This plate closes the 100 mm bore of a vacuum valve. It slides across to a stop, then balls press it squarely onto its seat. Heights count from the valve's mid-plane, x from the bore centre in the opening direction.

- Seat: flat ring, 101 to 120 mm across, at height 11.
- Rubber ring moulded onto the plate: 106 mm circle, 3 mm high, foot 4 mm wide, bead 1.8 mm. The seat squeezes it 0.7 mm; it needs room to bulge.
- Six 7 mm balls, tops at height 7, spaced 60° from 30° on a 35 mm radius. Their centre moves from x = 5 to x = -5, which must lift the plate 1.5 mm.
- Ball carrier: top at height 5, not to be touched.
- Stop at x = -56.
- Two 6 mm studs on the ball side, at x = ±44.
- Gas: 0.16 MPa from either side.
- Dry vacuum, 200 °C, 40,000 cycles; 1,000 a year.

Between ball tops and seat there are 4 mm. With ramps still 0.3 mm deep at their locked point and the face 0.3 mm off the seat, the plate comes out 4 mm thick. The seal groove is 2 mm deep, so the rubber stands 1 mm proud and is squeezed 0.7 mm. At 4 mm wide, the groove leaves 1.1 mm on each side of the bead for bulging.

Each ramp falls from 0.3 to 1.8 mm over 10 mm. At rest the inner face therefore sits at height 5.2, just clear of the carrier. The ramps have a 4 mm radius, so an 8 mm ball cutter makes them in one run down the slope.

The gas load is modest, but 316L's yield falls from 170 MPa cold to about 120 MPa at 200 °C. A simply supported plate as thin throughout as the 2 mm under the groove would see 1.24 × 0.16 × 53² / 2² = 139 MPa in its middle, too much when hot. Only the groove is that thin, though, and it lies at the supported edge, where the stress is 0.525 × 0.16 × 53² / 2² = 59 MPa. Inside it the least is 2.2 mm, under the deep ends of the ramps, and even a plate that thin throughout sees only 1.24 × 0.16 × 53² / 2.2² = 115 MPa. The middle itself is 4 mm thick and sees 35 MPa.

The blank is laser-cut, then milled. Its 112 mm rim is ground, because it meets the stop. Shallow 6 mm seats place the studs. A spot on the seal side marks the direction, since the ramps work only one way round.

CAD program (OpenSCAD, mm):

```openscad
// Gate. The seal's side is z = 0.

$fn = 96;

BALL_RING = 35;
POCKET_X = 5;
RAMP_RUN = 10;
BALL = 7;
POCKET_R = 4;
LIFT = 1.5;
POCKET_DEPTH = 1.8;
RAMP = atan2(LIFT, RAMP_RUN);
POCKET_CENTRE = BALL / 2 - POCKET_DEPTH + (POCKET_R - BALL / 2) / cos(RAMP);  // of the deep end, above the plate
POCKETS = [for (a = [30:60:330]) [POCKET_X + BALL_RING * cos(a), BALL_RING * sin(a)]];
GATE_D = 112;
GATE_T = 4;
SEAL_D = 106;
SEAL_W = 4;
SEAL_DEPTH = 2;
STUD_X = 44;
STUD_D = 6;
STUD_SEAT = 1;
MARK_D = 2;  // spot on the seal's side, toward the opening direction
MARK_DEPTH = 0.5;
eps = 0.01;

module disc(d, z0, z1) {
    translate([0, 0, z0])
        cylinder(d = d, h = z1 - z0);
}

module make_tube(outer, inner, length) {
    difference() {
        disc(outer, 0, length);
        disc(inner, -eps, length + eps);
    }
}

// A ramp with a round deep end at the origin, running along +z.
module ramp(radius) {
    run = RAMP_RUN + 2;
    rotate_extrude()
        intersection() {
            hull() {
                circle(radius);
                square([radius, run]);
            }
            translate([0, -2 * radius])
                square([2 * radius, run + 4 * radius]);
        }
}

// Six round-ended ramps, for a plate whose inner face lies at this height.
module teardrops(face, radius) {
    for (p = POCKETS)
        translate([p[0], p[1], face + POCKET_CENTRE])
            rotate([0, RAMP - 90, 0])
                ramp(radius);
}

difference() {
    disc(GATE_D, 0, GATE_T, $fn = 240);
    translate([0, 0, -eps])
        make_tube(SEAL_D + SEAL_W, SEAL_D - SEAL_W, SEAL_DEPTH + eps, $fn = 240);
    teardrops(GATE_T, POCKET_R);
    for (x = [-STUD_X, STUD_X])
        translate([x, 0, 0])
            disc(STUD_D, GATE_T - STUD_SEAT, GATE_T + eps);
    translate([STUD_X, 0, 0])
        disc(MARK_D, -eps, MARK_DEPTH);
}
```
